The front face of a heated aluminium box, 227 mm wide and 102 high, needs insulating, 200 a year. The box stands on a flat bed that reaches 27 in front of it and runs at 70 °C in air of about 25. Its side faces carry lagging 8 thick, whose front ends are to be covered too. Measured from a datum 143 right of the box's left edge, two hose notches, 30 and 42 wide and 25 high, open downward at -36 and -87. A cable grommet with a 24 mm rim sits at +60, 16 above the bed. The pad must go on and come off with hoses and cables in place.

To come off past fitted hoses, every cut-out must be open at the bottom. The pad is self-adhesive melamine foam, which stands 70 °C easily, laser cut from 8 mm sheet. At about 0.035 W/mK the face then loses 0.035 × 0.023 × 45 / 0.008, or some 5 W. The pad is 243 wide, so it laps over the 8 mm side lagging at both ends and leaves no open joint at the corners. It is 102 high, like the box. The two hose notches repeat those in the metal. For the cable I cut a slot 26 wide and 29 high, which clears the grommet's rim by 1 mm.

CAD program (build123d, mm):

```python
"""Front lagging."""

from build123d import *

SHEET = 1.5
WOOL = 8
LEAD_HOLE = 20
HOSE_D = 22
HOOD_X = (-143, 84)
HOOD_H = 102
HOOD_NOTCHES = ((-36, 30), (-87, 42))
NOTCH_H = 25
HOOD_LEADS_AT = (60, 16)


def windows(spots, w, h, r=0, plane=Plane.XY):
    """Rectangles with corners of radius r; slots if r is half the narrow side."""
    with BuildSketch(plane) as sketch:
        with Locations(*spots):
            if 2 * r == min(w, h):
                SlotOverall(max(w, h), min(w, h), rotation=0 if w > h else 90)
            else:
                RectangleRounded(w, h, r) if r else Rectangle(w, h)
    return sketch.sketch


def pierce(sketch, reach=SHEET):
    extrude(sketch, amount=reach, both=True, mode=Mode.SUBTRACT)


HOOD_W = HOOD_X[1] - HOOD_X[0]
HOOD_MID = sum(HOOD_X) / 2


def notch(place, wide, plane=Plane.XY, high=NOTCH_H):
    return windows([(place, 0)], wide, 2 * high, min(wide / 2, high / 2, HOSE_D / 2), plane)


def make_rear_lagging():
    with BuildPart() as pad:
        extrude(windows([(HOOD_MID, HOOD_H / 2)], HOOD_W + 2 * WOOL, HOOD_H), amount=WOOL)
    return pad.part


with BuildPart() as pad:
    add(make_rear_lagging())
    for size in HOOD_NOTCHES:
        pierce(notch(*size), WOOL)
    pierce(notch(HOOD_LEADS_AT[0], LEAD_HOLE + 6, high=HOOD_LEADS_AT[1] + LEAD_HOLE / 2 + 3), WOOL)

result = pad.part
```
